Two of these supports, 400 a year, carry the right-hand part of a tray stage's two rails, with the rails' undersides 56 mm above the table. Take x along the rail from the axis of a 20 mm guide rod that crosses the support 27.5 mm above the table. A 20 mm air cylinder also passes through, at x -99 and 31 mm up; its 24 x 42 mm head sits on the rear face, with M4 screws 15.5 mm above and below its axis, and it pulls with 86 N. The table has M5 threads at x -141 and +42, 6 mm behind the support's mid-plane, and the rail has M5 threads at the same x, 6 mm in front of it. The table screws are driven from above and the rail screws from below, through the table. Each support bears under 50 N of weight, and one shape must serve both rails, though only one has the cylinder.

Loads are small, so access and parallel bores shape this part. It is milled on its side from 6061 aluminium, 25 mm thick, with both 20 mm bores made in one set-up so that rod and cylinder run parallel. Both copies get the cylinder's bore, which keeps one part number.

Seen from the side it is an I: a 152 mm long web between two flanges 6 mm thick and 209 mm long. The screws into table and rail stand 12 mm apart across the flange. Each 5.5 mm screw hole faces a 9 mm hole in the other flange, which passes the 8.5 mm screw head and its driver.

A window between the bores takes out weight and leaves 15 mm of metal round the rod on that side. An M5 set screw from the top locks the rod. The M4 threads for the cylinder are 12 mm deep.

The model, in build123d:

```python
"""Right block."""

import math
from build123d import *

def pair(x, y):
    return [(x, -y), (x, y)]


PITCH = {3: 0.5, 4: 0.7, 5: 0.8, 6: 1, 8: 1.25, 10: 1.5, 12: 1.75, 32: 1.5}
TAP_DRILL = {3: 2.5, 4: 3.3, 5: 4.2, 6: 5, 8: 6.8, 10: 8.5, 12: 10.2, 32: 30.5}
CLEAR = {3: 3.4, 4: 4.5, 5: 5.5, 6: 6.6, 8: 9, 12: 13.5}
COUNTERBORE = {3: 6.2, 4: 7.8, 5: 9, 8: 13.5}
LEAD_IN = 0.5
CENTRE = [(0, 0)]
BLOCK_T, BLOCK_H, BLOCK_FLANGE, BLOCK_R = 25, 56, 6, 3
STAGGER = 6  # upper and lower screws stand side by side, each with a driver's hole in the other flange
GUIDE_D = 20
GUIDE_Z = 27.5
CYLINDER_Z = 31
BLOCKS = {  # x of the guide rod; the other sizes are measured from it
    "left": {"x": -215, "cylinder": 46, "body": (-17, 76), "flange": (-45, 98), "screws": (-33, 88)},
    "right": {"x": 232, "cylinder": -99, "body": (-124, 28), "flange": (-154, 55), "screws": (-141, 42)}}
RIGHT_WINDOW, RIGHT_RING_R = [(-50, 8), (-12, 8), (-12, 47), (-50, 47), (-56, 27.5)], 25
CYLINDER_SCREWS = pair(0, 15.5)


def boss(d, z0, z1, spots=CENTRE, plane=Plane.XY, mode=Mode.ADD):
    with Locations(*[plane.location * Pos(x, y, (z0 + z1) / 2) for x, y in spots]):
        Cylinder(d / 2, abs(z1 - z0), mode=mode)


def bore(d, z0, z1, spots=CENTRE, plane=Plane.XY):
    boss(d, z0, z1, spots, plane, Mode.SUBTRACT)


def tap(size, face, depth, spots=CENTRE, plane=Plane.XY):
    """Blind threads from a face, drilled three pitches deeper."""
    bore(size, face, face + depth, spots, plane)
    bore(TAP_DRILL[size], face, face + depth + math.copysign(3 * PITCH[size], depth), spots, plane)


def lead_in(d, face, way, spots=CENTRE, plane=Plane.XY):
    """A chamfer at the mouth of a bore that opens upward (way 1) or downward (-1)."""
    with Locations(*[plane.location * Pos(x, y, face - way * LEAD_IN / 2) for x, y in spots]):
        Cone(*(d / 2, d / 2 + LEAD_IN)[::way], LEAD_IN, mode=Mode.SUBTRACT)


def patch(x0, x1, y0, y1, radius=0, mode=Mode.ADD):
    """A rectangle by its edges, in the sketch that is being built."""
    with Locations(((x0 + x1) / 2, (y0 + y1) / 2)):
        if radius:
            RectangleRounded(abs(x1 - x0), abs(y1 - y0), radius, mode=mode)
        else:
            Rectangle(abs(x1 - x0), abs(y1 - y0), mode=mode)


def pad(outline, z0, z1, draft=0, plane=Plane.XY, mode=Mode.ADD, end_r=0):
    """An outline extruded from z0 to z1; with draft it narrows on the way, and end_r rounds its far edge."""
    for face in outline.faces():
        start = face if face.normal_at().Z * (z1 - z0) > 0 else -face
        with BuildPart(mode=Mode.PRIVATE) as lump:
            extrude(Pos(0, 0, z0) * start, abs(z1 - z0), taper=draft)
            if end_r:
                fillet(lump.edges().group_by(Axis.Z)[-1 if z1 > z0 else 0], end_r)
        add(plane.location * lump.part, mode=mode)


def pocket(outline, z0, z1, draft=0, plane=Plane.XY, end_r=0):
    pad(outline, z0, z1, draft, plane, Mode.SUBTRACT, end_r)


def rail_block(name, windows):
    size, half = BLOCKS[name], BLOCK_T / 2
    bores = [(0, GUIDE_Z), (size["cylinder"], CYLINDER_Z)]
    with BuildPart() as block:
        with BuildSketch(Plane.XZ) as outline:
            patch(*size["body"], 0, BLOCK_H)
            patch(*size["flange"], 0, BLOCK_FLANGE)
            patch(*size["flange"], BLOCK_H - BLOCK_FLANGE, BLOCK_H)
            fillet(outline.vertices().filter_by_position(Axis.X, *size["body"]), BLOCK_R)
        extrude(amount=half, both=True)
        pocket(windows, -half, half, plane=Plane.XZ)
        bore(GUIDE_D, -half, half, bores, Plane.XZ)
        for way in (-1, 1):
            lead_in(GUIDE_D, way * half, way, bores, Plane.XZ)
        tap(4, -half, 12, [(size["cylinder"], CYLINDER_Z + z) for _, z in CYLINDER_SCREWS], Plane.XZ)
        for y, seat in ((STAGGER, 0), (-STAGGER, BLOCK_H)):
            bore(CLEAR[5], seat, BLOCK_H / 2, [(x, y) for x in size["screws"]])
            bore(COUNTERBORE[5], BLOCK_H - seat, BLOCK_H / 2, [(x, y) for x in size["screws"]])
        bore(5, GUIDE_Z, BLOCK_H)  # set screw on the guide rod
    return block.part


with BuildSketch() as window:
    Polygon(*RIGHT_WINDOW, align=None)
    with Locations((0, GUIDE_Z)):
        Circle(RIGHT_RING_R, mode=Mode.SUBTRACT)
    fillet(window.vertices(), BLOCK_R)

result = rail_block("right", window.sketch)
```
